To set the heat of a laboratory heater, the user turns a 6 mm shaft, 4.5 mm over its flat, through 270° with finger and thumb, against 50 N·mm at the switch click and 60 N·mm at the stop. The shaft ends 18.6 mm in front of the panel and its flat starts at 4.6 mm, where an M8 bush ends; the bush's nut, 11 mm across flats, reaches 2.1 mm out. The setting must be readable, with the mark opposite the flat, and the part must stay on when pulled and bear ethanol; 8,000 a year.

Phenolic (bakelite) is hard, insulating and unharmed by ethanol. It is compression moulded round a brass insert, since a set screw's thread cut in phenolic would crumble.

- **Shaft bore:** 16.4 mm deep. The shaft bottoms in it, which holds the back 2.2 mm off the panel. Only the last 6 mm fit the D-shape, with 0.15 mm of play; the rest is relieved.
- **Side hole:** Ø5.5 for the insert, square to the flat, so that an M4 set screw presses on it and resists pulling.
- **Back recess:** Ø15 at its mouth and 3 mm deep. It clears the bush, which reaches 2.4 mm in, and gives room to the nut, which ends only 0.1 mm short of the back.
- **Grip:** tapers from Ø18.6 to Ø16.4 for draft, with ten shallow flutes. At the stop, 60 N·mm on 8.2 mm is 7.3 N at the fingers.
- **Skirt, Ø25:** covers the nut.
- **Mark:** a V-groove opposite the flat, which runs out on the taper.

The model, in build123d:

```python
"""Knob. Z = 0 is its back, 2.2 mm in front of the panel; +Z points away from the panel, and the mark is on the +Y side.

PAN_R, BORE_R, POT_R and KNOB_R are measured from the heater's upright axis; the panel's face lies at PAN_R + 0.4.
"""

from math import degrees, sqrt
from build123d import *

SHEET = 0.8
PAN_R = 98.7
BORE_R = PAN_R - SHEET
KNOB_R, KNOB_L, KNOB_SKIRT_D, KNOB_RIM, KNOB_SKIRT_H = PAN_R + 2.6, 22.5, 25, 2, 5.5
GRIP_ROOT_D, GRIP_D, FLUTES, FLUTE_R, FLUTE_DEPTH = 18.6, 16.4, 10, 8, 0.3
POINTER_DEPTH = 0.7
KNOB_SEAT, NUT_ROOM_D, NUT_ROOM_H = 6, 14, 3
SHAFT_D, SHAFT_FLAT, SHAFT_L, KNOB_PLAY = 6, 4.5, 20, 0.15
POT_BOSS_D = 13
POT_R = sqrt(BORE_R**2 - (POT_BOSS_D / 2) ** 2)
KNOB_BORE = POT_R + SHAFT_L - KNOB_R
GRUB_Z = KNOB_BORE - KNOB_SEAT / 2
INSERT_D = 5.5
KNOB_FLAT = SHAFT_FLAT + KNOB_PLAY / 2 - SHAFT_D / 2
ON_BASE = (Align.CENTER, Align.CENTER, Align.MIN)


def turned(*points):
    """A solid of revolution from its (r, z) corners."""
    with BuildPart() as part:
        with BuildSketch(Plane.XZ):
            Polygon(*points, align=None)
        revolve(axis=Axis.Z)
    return part.part


def d_section(d, flat):
    """A D-shaft's section, with the flat opposite the pointer."""
    with BuildSketch() as section:
        Circle(d / 2)
        split(bisect_by=Plane.XZ.offset(flat - d / 2), keep=Keep.BOTTOM)
    return section.sketch


side_hole = True

with BuildPart() as knob:
    add(turned((0, KNOB_SKIRT_H), (GRIP_ROOT_D / 2, KNOB_SKIRT_H), (GRIP_D / 2, KNOB_L), (0, KNOB_L)))
    lean = degrees((GRIP_ROOT_D - GRIP_D) / 2 / (KNOB_L - KNOB_SKIRT_H))
    with PolarLocations(GRIP_D / 2 + FLUTE_R - FLUTE_DEPTH, FLUTES, 90 + 180 / FLUTES):
        with Locations(Pos(Z=KNOB_L) * Rot(Y=-lean)):
            Cylinder(FLUTE_R, 2 * KNOB_L, mode=Mode.SUBTRACT)
    with Locations(Pos(0, GRIP_ROOT_D / 2 - POINTER_DEPTH, KNOB_SKIRT_H - 1) * Rot(1, 0, 45)):  # the pointer line runs out on the taper
        Box(2, 2, KNOB_L, align=Align.MIN, mode=Mode.SUBTRACT)
    add(turned((0, 0), (KNOB_SKIRT_D / 2, 0), (KNOB_SKIRT_D / 2 - 0.1, KNOB_RIM), (GRIP_ROOT_D / 2 + 0.1, KNOB_SKIRT_H), (0, KNOB_SKIRT_H)))
    Cone(NUT_ROOM_D / 2 + 0.5, NUT_ROOM_D / 2, NUT_ROOM_H, align=ON_BASE, mode=Mode.SUBTRACT)
    Cone(SHAFT_D / 2 + 0.5, SHAFT_D / 2 + 0.2, KNOB_BORE - KNOB_SEAT, align=ON_BASE, mode=Mode.SUBTRACT)
    with BuildSketch():
        add(d_section(SHAFT_D + KNOB_PLAY, SHAFT_FLAT + KNOB_PLAY))
    extrude(amount=KNOB_BORE, mode=Mode.SUBTRACT)
    if side_hole:  # holds the brass insert for the set screw
        with BuildSketch(Plane.XZ.offset(KNOB_FLAT)):
            with Locations((0, GRUB_Z)):
                Circle(INSERT_D / 2)
        extrude(amount=GRIP_ROOT_D, mode=Mode.SUBTRACT)

result = knob.part
```
